A child's artificial forearm hinges on an upper-arm cuff, and this pivot carries the side on which the control cords pull, with up to 300 N across it; 200 are needed a year, and the child lifts every gram. Measured outward from the inner face of the forearm's nylon boss, there is a recess 11.4 mm across and 0.8 mm deep, then a 9 mm bore to 6.8 mm, a loose washer of 9.3 mm bore, and the cuff's ear from 7.5 to 15.5 mm, which has a blind cup of 9.4 mm to a depth of 14 mm and a 4.6 mm hole beyond. The pivot goes in from inside, must lie flush there, and is closed from outside by an M3 screw with a 5.7 mm head that keeps the ear on without clamping it; the joint swings 120 degrees, dry, in sweat and sand.

With a 9 mm bore to fill, strength is easy and mass decides. The 300 N acts about 3.7 mm beyond the boss, so the solid 9 mm section sees 1110/72 = 15 MPa. Aluminium 6061-T6 is ample and weighs about 2 g, against 7 g in steel. It is turned from bar and anodised against sweat.

An 11 mm head, 0.8 mm thick, fills the recess and stops the post from pulling through. The 9 mm seat is pressed into the boss. Plain, it would be only size for size with the bore and could turn with the screw, so it has a straight knurl raised to 9.2 mm over the 3 mm next to the head. The knurl's 36 ridges stand 0.1 mm into the nylon, with 36 x 0.1 x 3 = 11 mm² of flank. Tightening the screw to 0.25 N m puts 250/4.5 = 56 N on them, or 5 MPa, where the nylon yields at about 40. Beyond the seat the journal drops to 8.9 mm and ends at 13.5 mm, 0.5 mm short of the cup's floor, so it cannot bottom. A 4 mm nose runs on to 16 mm, which is 0.5 mm past the ear: the screw tightens on the nose and the ear stays free. The M3 thread leaves the nose a wall of only 0.5 mm, so the screw gets low torque and threadlocker.

CAD program (CadQuery, mm):

```python
"""Sheave post."""

import math
import cadquery as cq

SHEAVE_PIVOT = ear, out, d, head_d, z = 29.5, 38.2, 9, 11, 22.7  # ear, out and z, like JOURNAL_END, are heights from the forearm's centreline: the outer faces of boss and cuff's ear, and the head's face
POST_HEAD_H, POST_PLAY, POST_NOSE_D, POST_FREE = 0.8, 0.5, 4, 0.1  # the nose is an M3 binding post's barrel; the screw's head laps its bore
JOURNAL_END = 36.2
KNURL_D, KNURL_LENGTH, KNURL_RIDGES = 9.2, 3, 36  # straight, next to the head; it bites into the boss, so the post can't turn with its screw
POST_THREAD, POST_THREAD_DEPTH, POST_DRILL, POST_DRILL_DEPTH = 3, 7, 2.5, 8.2
LEAD_IN = 0.3


def post_outline(ear, out, d, head_d, z):
    """Radius and height over its head's face: the head, the seat (its knurl is added below), the sheave post's journal, and the nose."""
    seat, nose, seat_end, end = d / 2, POST_NOSE_D / 2, ear - z, out + POST_PLAY - z
    running, step = seat - POST_FREE / 2, JOURNAL_END - z
    return [(head_d / 2, 0), (head_d / 2, POST_HEAD_H), (seat, POST_HEAD_H), (seat, seat_end - LEAD_IN), (running, seat_end),
            (running, step - POST_FREE), (running - POST_FREE, step), (nose, step), (nose, end - POST_FREE), (nose - POST_FREE, end)]


end, core = out + POST_PLAY - z, POST_DRILL / 2
floor = end - POST_DRILL_DEPTH
post = (
    cq.Workplane("XZ")
    .polyline([(0, 0), *post_outline(*SHEAVE_PIVOT), (POST_THREAD / 2, end), (POST_THREAD / 2, end - POST_THREAD_DEPTH), (core, end - POST_THREAD_DEPTH),
               (core, floor), (0, floor - core / math.tan(math.radians(59)))])
    .close()
    .revolve(360, (0, 0, 0), (0, 1, 0))
)
# the knurl's ridges, rooted in the seat
knurl_h = (KNURL_D - d) / 2
knurl = (
    cq.Workplane("XY")
    .workplane(offset=POST_HEAD_H)
    .polarArray(d / 2 - knurl_h, 0, 360, KNURL_RIDGES)
    .polygon(4, 4 * knurl_h)
    .extrude(KNURL_LENGTH)
)

result = post.union(knurl)
```
